Behind each ear, our metal sunglasses end in a small piece that spreads the temple's grip on the skin. One shape should serve left and right, 6,000 a year.

It joins the end of a round titanium temple wire, 1.5 mm in diameter, in line with the wire's axis. Take that joint as the datum. The hollow behind the ear leaves room for a piece 30 mm long, 10 mm wide and 4 mm thick.

In wear it presses on the head with under 1 N. Putting the glasses on can put 1 N on it sideways, at worst at its far tip, and the joint has to survive that without yielding. The wire is too thin to be gathered into this shape. It lies on bare skin all day, with sweat and sunscreen, so there can be no sharp edges, crevices or nickel.

A 1.5 mm wire would dig in, so the piece widens to a blade 15.5 x 7.5 mm and 2.8 mm thick. Its corners are rounded by 2.6 mm and its edges by 1.1 mm for the skin. It is even about its middle plane, so the same piece fits both sides.

Grade 2 titanium is nickel-free and welds to the wire. The piece is coined in closed dies, which suits a short solid shape with rounded edges and one parting plane.

A neck 8 mm long leads from the joint to the blade, growing from 2.2 mm round toward 3.6 x 2.4 mm. It is solid: a 1.5 mm socket would leave only 0.2 to 0.35 mm of wall at its slim end. The wire is butt-welded instead to a 1.9 mm end face, which leaves a 0.2 mm ledge around it. With 1 N at the tip, 23.5 mm away, the weld sees 23.5/0.331 = 71 MPa, against 275 MPa for annealed metal. It is still weaker than the wire, so fitters should not bend the temple by this piece.

The model, in CadQuery:

```python
"""Paddle."""

import cadquery as cq

NOSE_L, NOSE_D, NECK_D = 0.5, 1.9, 2.2
NECK_L, NECK_W, NECK_T = 8, 3.6, 2.4
BLADE_L, BLADE_W, BLADE_T, BLADE_R, BLADE_EDGE = 15.5, 7.5, 2.8, 2.6, 1.1

blade = (
    cq.Workplane("XY", origin=(NECK_L + BLADE_L / 2, 0, 0))
    .box(BLADE_L, BLADE_W, BLADE_T)
    .edges("|Z")
    .fillet(BLADE_R)
    .faces("|Z")
    .edges()
    .fillet(BLADE_EDGE)
)

neck = (
    cq.Workplane("YZ", origin=(NOSE_L, 0, 0))
    .circle(NECK_D / 2)
    .workplane(offset=NECK_L + 2 * BLADE_EDGE - NOSE_L)
    .ellipse(NECK_W / 2, NECK_T / 2)
    .loft()
)

nose = (
    cq.Workplane("XY")
    .polyline([(0, 0), (0, NOSE_D / 2), (NOSE_L, NECK_D / 2), (NOSE_L, 0)])
    .close()
    .revolve(360, (0, 0, 0), (1, 0, 0))
)

result = blade.union(neck).union(nose)
```
